Two splayed arms on a transformer's cover each hold a red stop out beyond the tank's side. An arm begins 395 mm from the centreline of the cover and 385 mm from its middle lengthwise, and points outward at 33° to the crosswise direction; its end is 750 mm from there. Measured from the inner end, it rests on two pads centred at 35 and 170 mm. They are 16 mm thick and 110 mm wide, and each has two M12 threads 56 mm apart across the arm. A plate 110 mm wide and 130 mm high sits on the outer end and carries the stop, together under 3 kg. No other working load is set. The arms are put on from above and stay outdoors; 300 a year.

The arm needs a flat foot to bolt down and a broad end to weld a plate to. A rolled H beam has both, so I saw 750 mm of HE 100 A, 96 mm high and 100 mm wide, in S235, and paint it after welding.

Strength doesn't set the size. Beyond the outer pad's bolts, 580 mm overhang; beam and stop together make about 45 N·m there, and 45,000/69,000 mm³ is under 1 MPa.

Only the lower flange is drilled, from below, with four 13.5 mm holes for M12. They lie 28 mm either side of the web, so a bolt head has 25 mm between its axis and the web, and the 80 mm between the flanges lets bolt and spanner in from the side.

The two rows of bolts are 135 mm apart. The inner row holds the arm down against tipping over the outer pad, with about 45/0.135 = 330 N.

CAD program (CadQuery, mm):

```python
"""Outrigger."""

import cadquery as cq

CLEAR = {4: 4.5, 5: 5.5, 6: 6.6, 8: 9, 10: 11, 12: 13.5, 16: 18, 20: 22}
RIGGER, RIGGER_T, RIGGER_WEB, RIGGER_GAUGE = (750, 96, 100), 8, 5, 56  # HE 100 A
RIGGER_BOLTS = (35, 170)

long, high, wide = RIGGER
beam = cq.Workplane("YZ").rect(wide, high).extrude(long)

recesses = (
    cq.Workplane("YZ")
    .rarray((wide + RIGGER_WEB) / 2, 1, 2, 1)
    .rect((wide - RIGGER_WEB) / 2, high - 2 * RIGGER_T)
    .extrude(long)
)
bolts = (
    cq.Workplane("XY", origin=(0, 0, -high / 2))
    .pushPoints([(x, y) for x in RIGGER_BOLTS for y in (-RIGGER_GAUGE / 2, RIGGER_GAUGE / 2)])
    .circle(CLEAR[12] / 2)
    .extrude(high / 2)
)

result = beam.cut(recesses).cut(bolts)
```
